Design the live and neutral contact of a 32 A industrial plug, 60,000 a year. The wall socket takes a 6 mm pin, 45 mm long. It stands in a nylon floor, whose front is the datum: the hole is 8.42 mm and runs 7 mm back to a flat boss face, and the pin is fitted from behind. A 6 mm² stranded core joins it there, and epoxy is later cast round the joint. Plugging and unplugging push and pull it by up to 27 N along its axis.

The 6 mm pin has 28 mm², so 32 A is only 1.1 A/mm²; the socket sets the size, not the current. I turn it in one piece, with the crimp barrel on its back, which saves a joint.

That barrel decides the alloy. Free-cutting brass tends to crack when crimped, so I use C260, which is ductile, and nickel-plate it. The barrel is 6 mm outside and 12 mm long, with a 3.6 mm bore 10 mm deep for the core.

The shank is 8.5 mm, a press fit in the hole, with a small lead-in. Behind it an 11 mm collar, 2 mm thick, seats on the boss. Unplugging pulls the collar against the nylon at about 0.7 MPa; plugging in pushes it against the epoxy. The tip tapers over 2 mm to find the socket.

The part in OpenSCAD (millimetres):

```openscad
// Line pin, tip toward -z. The front of the nylon floor, the datum, is at z = SHROUD_DEPTH; the tip is at z = 1.

$fn = 96;
eps = 0.01;

BARREL = 6;  // crimp barrel for 6 mm2
BARREL_BORE = 3.6;
BARREL_L = 12;
SHROUD_DEPTH = 46;
LINE_PIN = 6;
PIN_L = 45;
PIN_SHANK = 2.5;
PIN_COLLAR = 5;
PIN_SEAT = 53;  // faces of the collar
PIN_BACK = 55;

tip = SHROUD_DEPTH - PIN_L;
end = PIN_BACK + BARREL_L;

// A body of revolution about z from (radius, z) corners.
module turn(profile) {
    rotate_extrude() polygon(profile);
}

function pin_profile(d) =
    let (r = d / 2, shank = (d + PIN_SHANK) / 2, collar = (d + PIN_COLLAR) / 2)
    [
        [r - 0.8, tip], [r, tip + 2], [r, SHROUD_DEPTH],
        [shank - 0.3, SHROUD_DEPTH], [shank, SHROUD_DEPTH + 0.6], [shank, PIN_SEAT],
        [collar, PIN_SEAT], [collar, PIN_BACK],
        [BARREL / 2, PIN_BACK], [BARREL / 2, end]
    ];

module pin(d) {
    difference() {
        turn([[0, tip], each pin_profile(d), [0, end]]);
        translate([0, 0, PIN_BACK + 2])
            cylinder(d = BARREL_BORE, h = end - PIN_BACK - 2 + eps);
    }
}

pin(LINE_PIN);
```
